Cover for an upright servo motor on a welding robot's turret. It keeps spatter and knocks off the motor, which is itself sealed to IP65. Datum: the motor's axis and the machined pad it stands on; x right, y to the rear.

- Motor: 130 mm square up to 148 high, then smaller, 180 high in all. Its plugs reach out to x 80, up to 168 high.
- Pad: 176 × 148, with M5 threads at (−80, −42), (−80, 42) and (80, 42).
- Two leads, 8 and 6 mm, come in from the front near x 66, low down.
- A steel bracket stands at x 90.
- No load but a knock or a leaning hand.
- Must not keep burning when spatter lands on it.

The robot is built 200 times a year, with one hood each.

Flame-retardant PC-ABS stands spatter and knocks. A deep box with screw recesses is one shot in a mould, and as nothing here needs a slide, the tool stays simple enough to consider for 200 a year.

The hood is 174 × 143 at its rim and 188 high, with a 3 mm wall and 1° of draft. The draft sets the width: 148 mm up, the room has shrunk from 137 to 131.8, against a motor of 130. Above the motor 5 mm stay free.

Each screw stands in a flute that is open to the side. A closed one would leave a thin skin against the outer wall. The foot there is 4 mm thick, with a 7.45 mm hole for a pressed-in steel sleeve, so that the screw doesn't squeeze plastic.

The leads pass a notch 22 wide and 38 high, open at the rim.

The model, in FreeCAD:

```python
"""J1 motor hood."""

import math
import FreeCAD as App
import Part
from FreeCAD import Vector

CAP_HEAD = {2: (3.8, 1.5), 3: (5.5, 2.5), 4: (7, 3), 5: (8.5, 4), 6: (10, 5), 8: (13, 6), 10: (16, 8), 12: (18, 10)}  # ISO 4762: head, key

MOTOR_130_LENGTH = 180  # behind the mounting face
TURRET_HOOD_TAPS = [(-80, -42), (-80, 42), (80, 42)]


def wire(*curves):
    return Part.Wire([c.toShape() for c in curves])


def rounded_rect(width, height, radius, z=0):
    x, y = width / 2, height / 2
    i, j = x - radius, y - radius
    k = radius * math.sqrt(0.5)
    return wire(
        Part.LineSegment(Vector(-i, -y, z), Vector(i, -y, z)),
        Part.Arc(Vector(i, -y, z), Vector(i + k, -j - k, z), Vector(x, -j, z)),
        Part.LineSegment(Vector(x, -j, z), Vector(x, j, z)),
        Part.Arc(Vector(x, j, z), Vector(i + k, j + k, z), Vector(i, y, z)),
        Part.LineSegment(Vector(i, y, z), Vector(-i, y, z)),
        Part.Arc(Vector(-i, y, z), Vector(-i - k, j + k, z), Vector(-x, j, z)),
        Part.LineSegment(Vector(-x, j, z), Vector(-x, -j, z)),
        Part.Arc(Vector(-x, -j, z), Vector(-i - k, -j - k, z), Vector(-i, -y, z)),
    )


def slot(length, wide, u, v, z):
    r, left, right = wide / 2, u - length / 2, u + length / 2
    return wire(
        Part.LineSegment(Vector(left, v - r, z), Vector(right, v - r, z)),
        Part.Arc(Vector(right, v - r, z), Vector(right + r, v, z), Vector(right, v + r, z)),
        Part.LineSegment(Vector(right, v + r, z), Vector(left, v + r, z)),
        Part.Arc(Vector(left, v + r, z), Vector(left - r, v, z), Vector(left, v - r, z)),
    )


SHELL, SHELL_FOOT, MOULD_DRAFT = 3, 4, 1
FLUTE_ROUND = SHELL / 2  # inside, where an open flute meets the wall
LIMITER = {4: (6, 8), 5: (7.5, 10)}
LIMITER_TIGHT = 0.05


def drafted_block(width, height, radius, high, edge):
    """A block that narrows upwards, with its top edges rounded."""
    inset = high * math.tan(math.radians(MOULD_DRAFT))
    block = Part.makeLoft([
        rounded_rect(width, height, radius),
        rounded_rect(width - 2 * inset, height - 2 * inset, radius - inset, high),
    ], True, True)
    return block.makeFillet(edge, [e for e in block.Edges if e.BoundBox.ZMin > high - 0.1])


def open_flutes(bolts, ways, d, low, high):
    """Flutes that run out through a side, and leave no skin there. ways: outward, along x"""
    wide = d + 2 * (high - low) * math.tan(math.radians(MOULD_DRAFT))
    return [
        Part.makeLoft([slot(2 * wide, d, u + a * wide, v, low), slot(2 * wide, wide, u + a * wide, v, high)], True, True)
        for (u, v), a in zip(bolts, ways)
    ]


def cut_flutes(block, flutes, radius):
    """Cut the flutes and round the edges where they meet the block's surface, above the foot."""
    fluted = block.cut(flutes).removeSplitter()
    surface, tools = block.Shells[0], Part.makeCompound(flutes)
    rims = []
    for e in fluted.Edges:
        middle = e.valueAt((e.FirstParameter + e.LastParameter) / 2)
        if middle.z > SHELL_FOOT + 1:
            point = Part.Vertex(middle)
            if point.distToShape(surface)[0] < 0.01 and point.distToShape(tools)[0] < 0.01:
                rims.append(e)
    return fluted.makeFillet(radius, rims)


def shell(width, height, radius, high, bolts, ways, thread, edge):
    """The outside and the room of a cover over an outline, with a flute down to a foot at each screw."""
    flute = CAP_HEAD[thread][0] + 3
    room = drafted_block(width - 2 * SHELL, height - 2 * SHELL, radius - SHELL, high - SHELL, edge - SHELL)
    room = cut_flutes(room, open_flutes(bolts, ways, flute + 2 * SHELL, 0, high), FLUTE_ROUND)
    outside = drafted_block(width, height, radius, high, edge)
    outside = cut_flutes(outside, open_flutes(bolts, ways, flute, SHELL_FOOT, high + 1), FLUTE_ROUND + SHELL)
    return outside, room


HOOD1_SIZE = (174, 143, MOTOR_130_LENGTH + 8)
HOOD1_NOTCH = (66, 22, 38)  # for the leads of the motor, which is sealed in itself: x, wide, high
HOOD1_FLUTES = [-1, -1, 1]  # the way out of each screw's flute

outside, room = shell(*HOOD1_SIZE[:2], 14, HOOD1_SIZE[2], TURRET_HOOD_TAPS, HOOD1_FLUTES, 5, 10)

x, wide, high = HOOD1_NOTCH
y = -HOOD1_SIZE[1] / 2 + 14
notch = Part.Face(Part.makePolygon([
    Vector(x - wide / 2 - 1, y, 0),
    Vector(x + wide / 2 + 1, y, 0),
    Vector(x + wide / 2, y, high),
    Vector(x - wide / 2, y, high),
    Vector(x - wide / 2 - 1, y, 0),
])).extrude(Vector(0, -20, 0))
notch = notch.makeFillet(9, [e for e in notch.Edges if e.BoundBox.ZMin > high - 0.1 and e.BoundBox.YLength > 19])

limiter_holes = [
    Part.makeCylinder((LIMITER[5][0] - LIMITER_TIGHT) / 2, SHELL_FOOT, Vector(u, v, 0))
    for u, v in TURRET_HOOD_TAPS
]

result = outside.cut(room).cut(notch).cut(limiter_holes).removeSplitter()
Part.show(result)
```
